At the front of a robot's forearm, a hollow shaft hands its torque to a parallel shaft in the wrist. This gear sits on the hollow shaft.

- Shaft: 20 mm, with a 4 × 4 × 20 key sunk 1.8 mm, 1 to 21 mm from the bearing.
- Bearing: the gear butts against its inner ring, which is 27 mm across. This face is the datum.
- Mate: 52 teeth, module 1, 20°, profile shift −0.8, on an axis 50 mm away. Its teeth lie 13 to 23 mm from the datum.
- Another gear starts 27 mm from the datum.
- Torque: 15 N·m steady, 28 N·m peak, both ways.
- It runs in oil. The mesh needs 0.12 mm of play, as its centres are fixed.
- 400 a year.

A centre distance of 50 mm and 52 teeth on the mate leave 48 teeth here. The shifts must cancel, so mine is +0.8, and the tips come to 51.6 mm.

At 28 N·m the teeth carry 28 / 0.024 = 1.2 kN. I take case-hardening steel, turned, broached and hobbed, then hardened, with only the bore ground. The bore is 0.02 mm under the shaft's nominal size for a press fit, and the key backs it up: it bears hardest in its shallow seat in the shaft, where 2.8 kN on 1.8 × 16 = 29 mm² of its straight side is 97 MPa.

The teeth are 10 mm wide and stand on a 32 mm hub that sets them 13 mm from the bearing. The hub leaves 3.6 mm of steel over the keyway. Its last millimetre is turned down to 26.8 mm, so that it touches only the inner ring. The gear ends at 23 mm, 4 mm short of the next one.

The model, in CadQuery:

```python
"""Tube gear."""

import math
import cadquery as cq

BACKLASH = 0.12  # of a spur mesh
TIGHT = 0.02
PRESSURE_ANGLE = 20
KEY_WIDE, KEY_HIGH = 4, 4  # DIN 6885 A
KEY_SEAT = 1.8  # the hollow 20 takes a shallow seat

MODULE, TEETH, SHIFT = 1, 48, 0.8
START, WIDTH = 13, 10
TIP = MODULE * (TEETH + 2 + 2 * SHIFT)
SHAFT = 20
BORE = SHAFT - TIGHT
LENGTH = 23
CHAMFER = 0.3


def polar(r, angle):
    return r * math.cos(math.radians(angle)), r * math.sin(math.radians(angle))


def flank(module, teeth, shift, backlash, root=1.25):
    """(radius, angle from the tooth's middle) along an involute flank, from the root to past the tip."""
    alpha, r = math.radians(PRESSURE_ANGLE), module * teeth / 2
    base, low, high = r * math.cos(alpha), r + module * (shift - root), r + module * (shift + 1.05)
    half = (module * (math.pi / 2 + 2 * shift * math.tan(alpha)) - backlash / 2) / (2 * r) + math.tan(alpha) - alpha
    points = []
    for f in (0, 0.15, 0.4, 0.7, 1):
        q = low + (high - low) * f
        a = math.acos(base / q)
        points.append((q, math.degrees(half - math.tan(a) + a)))
    return points


def tooth_gap(side):
    """The gap between two teeth, from the points of one flank; it lies about the x axis."""
    lower = [(u, -v) for u, v in side]
    upper = side[::-1]
    u1, v1 = side[-1]
    return (
        cq.Workplane("XY", origin=(0, 0, START))
        .moveTo(*lower[0])
        .spline(lower[1:], includeCurrent=True)
        .lineTo(u1 + v1 / 2, 0)
        .lineTo(u1, v1)
        .spline(upper[1:], includeCurrent=True)
        .close()
        .extrude(WIDTH)
    )


# The corners (diameter, z) of the turned body, each free edge chamfered
corners = [
    (26.8 - 2 * CHAMFER, 0),
    (26.8, CHAMFER),
    (26.8, 1),
    (32 - 2 * CHAMFER, 1),
    (32, 1 + CHAMFER),
    (32, START),
    (TIP - 2 * CHAMFER, START),
    (TIP, START + CHAMFER),
    (TIP, LENGTH - CHAMFER),
    (TIP - 2 * CHAMFER, LENGTH),
    (BORE + 2 * CHAMFER, LENGTH),
    (BORE, LENGTH - CHAMFER),
    (BORE, CHAMFER),
    (BORE + 2 * CHAMFER, 0),
]
body = (
    cq.Workplane("XZ")
    .polyline([(d / 2, z) for d, z in corners])
    .close()
    .revolve(360, (0, 0, 0), (0, 1, 0))
)

# Cuts the teeth; one stands on +x
gap = tooth_gap([polar(r, 180 / TEETH - a) for r, a in flank(MODULE, TEETH, SHIFT, BACKLASH)]).val()
gaps = (
    cq.Workplane("XY")
    .polarArray(0, 180 / TEETH, 360, TEETH)
    .eachpoint(lambda loc: gap.moved(loc))
)

keyway_top = SHAFT / 2 - KEY_SEAT + KEY_HIGH + 0.2
keyway = cq.Workplane("XY").box(keyway_top, KEY_WIDE, LENGTH, centered=(False, True, False))

result = body.cut(gaps).cut(keyway)
```
